Vibration can work a mains plug out of its inlet, so this part must hold the plug in place and let go by hand. Two posts, 6.35 thick, stand either side of the inlet; each has a 2 mm cross hole at the height of the plug's axis, and the holes' centres are 42 apart. Measured outwards from the line through these holes, the plug's back is at 29; the plug is 29 wide and 22 high, and its cord 9 thick. It may creep back 5 at most. The retainer should hang out of the way when no plug is in, and go on and off without tools. Indoor use; 1,500 a year.

A wire bail does all of this in one piece. Its ends turn outwards into the posts' holes, so it swings, and squeezing its legs together takes it out. Spring-hard 301 stainless, 1.6 thick, flexes for that and returns.

The legs are 32 apart, which leaves 30.4 between them for the 29 mm plug. Each end reaches 5.7 into its post.

At 35 from the pivots the wire turns inwards, then rises into a fork 15 wide, closed at the top. Lifted while the plug goes in, the bail then swings down: the fork passes the plug's upper rear corner with about 0.9 to spare, straddles the cord and rests on it. A plug that creeps back meets the fork within 3 and turns it flat against its own back, so it can't slip off.

All bends have a 2 mm centre-line radius, so one bending tool makes the part.

CAD program (build123d, mm):

```python
"""Plug retainer."""

from build123d import *

CUT = Mode.SUBTRACT
MAINS_SCREWS = 42
BAIL_WIRE = 1.6
BAIL_LEG = 35
BAIL_HOOK = 21
BAIL_BEND = 2
BAIL_HALF = [(MAINS_SCREWS / 2 + 2.5, 0, 0), (16, 0, 0), (16, -BAIL_LEG, 0), (7.5, -BAIL_LEG, 0), (7.5, -BAIL_LEG + 8, BAIL_HOOK)]
BAIL_PATH = BAIL_HALF + [(-x, y, z) for x, y, z in BAIL_HALF[::-1]]


def centre_line(points, radius):
    with BuildLine() as line:
        FilletPolyline(*points, radius=radius) if len(points) > 2 else Line(*points)
    return line.wire()


def bent(points, radius, d, bore=0):
    with BuildSketch(Plane(points[0], z_dir=Vector(points[1]) - Vector(points[0]))) as section:
        Circle(d / 2)
        if bore:
            Circle(bore / 2, mode=CUT)
    sweep(section.sketch, centre_line(points, radius))


with BuildPart() as part:
    bent(BAIL_PATH, BAIL_BEND, BAIL_WIRE)

result = part.part
```
